- Swinging arm that turns a crank's throw into the straight 24 mm stroke of a switch's moving contacts.
- Datum: the crank's axle, with the arm's mid-position straight up. Millimetres.
- The arm turns freely on the 7.95 axle, where 5.1 of length is free for it.
- The crank's 8 mm pin moves on a 56 radius, 26° to each side. It must run free until 7° past the middle, then carry the arm to the end, in both directions.
- The contacts' slider has a jaw 14.3 wide, open from 69 to 81 above the axle, which travels 12 to each side. Rubber buffers stop it there, and let it overrun by up to 2.5 as it lands.
- In the arm's own plane, at the left end of travel, the slider also has a round eye of radius 16 centred at (−32.5,29), and the eye's top runs on level to the left.
- A lightly welded contact resists with an estimated 1.2 kN at the jaw. The pin strikes at speed.
- 5,000 changeovers, greased. 3,000 arms a year.

The lost motion lets the spring gather speed before the contacts move. The arm therefore has a wide gap for the crank pin, between its shank and a short finger. Each face stands 16.6° from the middle, plus the pin's radius. With the arm swung 9.5° to one side, the pin meets it 7° past centre.

A 14 mm round head at 73 mm radius works the jaw with 0.3 mm of play: 2 x 73 x sin 9.46° = 24 mm. An arched rail, 7.5 mm deep, joins shank, head and finger above the pin's path. The finger's end is cut on a slant, 5.5 mm over its 9 mm width, and clears the slider's eye by 1.7 mm at the end of travel. At full overrun the arm leans 11.5° and 0.6 mm is left. A slant of 4.5 mm would leave only about 0.1 mm there, which the jaw's play can use up, so the finger might knock on the eye.

A welded contact puts 0.36 kN on the pivot. Where the pin strikes, the shank is about 6.5 x 4.76 mm: 364 N x 56 mm / 34 mm³ = 600 N/mm². So the arm is C45, milled from 4.76 mm plate and hardened, and its 8 mm bore is honed afterwards.

Inside corners of 2.5 mm suit a small cutter. A 5 mm hole in the head holds the blank for milling.

CAD program (OpenSCAD, mm):

```openscad
// Cantilever arm. Loose on the crank axle. The crank pin plays between its shank and its finger, and its round head drives the slider.

$fn = 256;

LINK_PLATE = 4.76;
LOOSE = 0.5;
SMALL_ROOT = 2.5;
STROKE = 24;
JOURNAL = 8;
CRANK_ARM = 56;
CRANK_SWING = 26;
PIN = 8;
PRONG_CORNER = 2;
HEAD_R = 73;
HEAD_D = 14;
ARM_HUB = 9;
ARM_RAIL = 68;
ARM_FINGER = 53.5;
ARM_SLANT = 5.5;  // over the finger's width, to clear the slider's eye at full overrun
ARM_POST = 9;
ARM_KNEE = 46;
ARM_CORNER = 5;
ARM_FIXTURE_HOLE = 5;
ARM_SWING = asin(STROKE / 2 / HEAD_R);
FREE_PLAY = CRANK_SWING - ARM_SWING + 0.1;  // the crank flies 7 degrees past dead centre before it strikes the arm

under = CRANK_ARM + PIN / 2 + LOOSE;
far = 2 * HEAD_R;

function polar(r, angle, aside = 0) =
    [r * cos(angle) - aside * sin(angle), r * sin(angle) + aside * cos(angle)];

// A point on the side of the pin's path, s = 1 on the left and -1 on the right.
function face(s, r, wall = 0) = polar(r, 90 + s * FREE_PLAY, s * (PIN / 2 + wall));

module round_corners(r) {
    offset(r = r) offset(delta = -r) children();
}

module round_roots(r) {
    offset(r = -r) offset(delta = r) children();
}

// The full fan up to the rail. Its right side runs on past the hub.
module fan() {
    heel = polar(ARM_HUB, -FREE_PLAY);
    shoulder = face(-1, far, ARM_POST);
    round_corners(ARM_CORNER)
        intersection() {
            circle(ARM_RAIL);
            polygon([
                heel + 0.1 * (heel - shoulder),
                shoulder,
                face(1, far, ARM_POST),
                face(1, 0, ARM_POST)
            ]);
        }
}

// The room in which the crank pin plays.
module pin_room() {
    intersection() {
        circle(under);
        polygon([
            face(-1, ARM_KNEE),
            face(-1, far),
            face(1, far),
            face(1, ARM_KNEE / 2)
        ]);
    }
}

// The open side, below the finger and left of the shank.
module open_side() {
    root = polar(-ARM_HUB / 2, -FREE_PLAY);
    polygon([
        face(1, ARM_FINGER + 2 * ARM_SLANT, 2 * ARM_POST),
        face(1, ARM_FINGER),
        face(-1, ARM_KNEE),
        root,
        [root[0], -far],
        [-far, -far]
    ]);
}

// The shank and the finger, cut off inside the hub.
module prongs() {
    intersection() {
        round_corners(PRONG_CORNER)
            difference() {
                fan();
                pin_room();
                open_side();
            }
        translate([-far, -0.3 * ARM_HUB]) square(2 * far);
    }
}

module plan() {
    difference() {
        round_roots(SMALL_ROOT) {
            prongs();
            circle(ARM_HUB);
            translate([0, HEAD_R]) circle(d = HEAD_D);
        }
        circle(d = JOURNAL);
        translate([0, HEAD_R]) circle(d = ARM_FIXTURE_HOLE);
    }
}

linear_extrude(LINK_PLATE) plan();
```
